The safety cut-out of a vacuum oven reads the chamber wall through a capillary bulb, 5 mm in diameter and 65 mm long, which this part must hold and supply with the wall's heat up to a trip point of 330 °C. It is clamped on an M3 stud between a nut, whose face stands 3.2 mm off the wall, and a 7 mm washer; the bulb lies level along the wall with its middle opposite the stud and its axis 9 mm lower, and is pushed in endwise. The heater's sheath lies 0.7 mm behind that nut's face and must not be touched, and a recess in the insulation gives 6 mm above the stud, 15 mm below it and 6.8 mm outward from the nut; yearly need is 300.

The bulb should follow the wall and not the heater beside it, so heat has to come through the stud. At 330 °C nickel 200 conducts about three times as well as stainless 304, and it needs no coating against that heat. Its limit for long service is 315 °C, over which its carbon slowly makes it brittle; the wall works 20 °C under the trip point, at 310 °C at most, so only a fault takes the clip past that limit.

The clip is a 0.5 mm leaf with one edge curled three quarters round the bulb. The curl's bore is 4.96 mm, 0.04 mm under the bulb, so it springs open a little and keeps contact. It grips 50 mm of the bulb's 65 mm and leaves 7.5 mm free at each end.

The leaf stays flat between stud and bulb, which keeps the whole clip 0.7 mm off the sheath. The curl's free edge ends 6 mm from the stud's axis, 2.5 mm clear of the washer. Over the curl the clip is just under 6 mm high and fits the recess.

The blank with its 3.2 mm hole is laser cut, then the edge is curled.

CAD program (build123d, mm):

```python
"""Bulb clip. A leaf whose edge is curled three quarters round the cut-out's bulb. Origin: under its hole, on the nut's face; as fitted, x points down and z away from the wall."""

from build123d import *

M3_HOLE = 3.2
CLIP_T = 0.5
CLIP_W = 10
BULB_D = 5
BULB_CLIP_L, BULB_OFF, BULB_GRIP = 50, 9, 0.04  # its clip: length, the bulb's distance from the stud


def outline(*corners):
    """A face through corners (u, v) or (u, v, radius)."""
    points = [c[:2] for c in corners]
    if sum(a[0] * b[1] - b[0] * a[1] for a, b in zip(points, points[1:] + points[:1])) < 0:
        points.reverse()
    with BuildSketch() as face:
        Polygon(*points, align=None)
        for u, v, radius in (c for c in corners if len(c) == 3):
            fillet(face.vertices().sort_by_distance((u, v, 0))[0], radius)
    return face.sketch


def span(u0, u1, v0, v1):
    """A rectangle by its edges."""
    return outline((u0, v0), (u1, v0), (u1, v1), (u0, v1))


r = (BULB_D - BULB_GRIP) / 2 + CLIP_T
with BuildPart() as clip:
    with BuildSketch(Plane.XZ):
        with Locations((BULB_OFF, r)):
            Circle(r)
            Circle(r - CLIP_T, mode=Mode.SUBTRACT)
            Rectangle(2 * r, 2 * r, align=(Align.MAX, Align.MAX), mode=Mode.SUBTRACT)
        add(span(-CLIP_W / 2, BULB_OFF, 0, CLIP_T))
    extrude(amount=BULB_CLIP_L / 2, both=True)
    Hole(M3_HOLE / 2)

result = clip.part
```
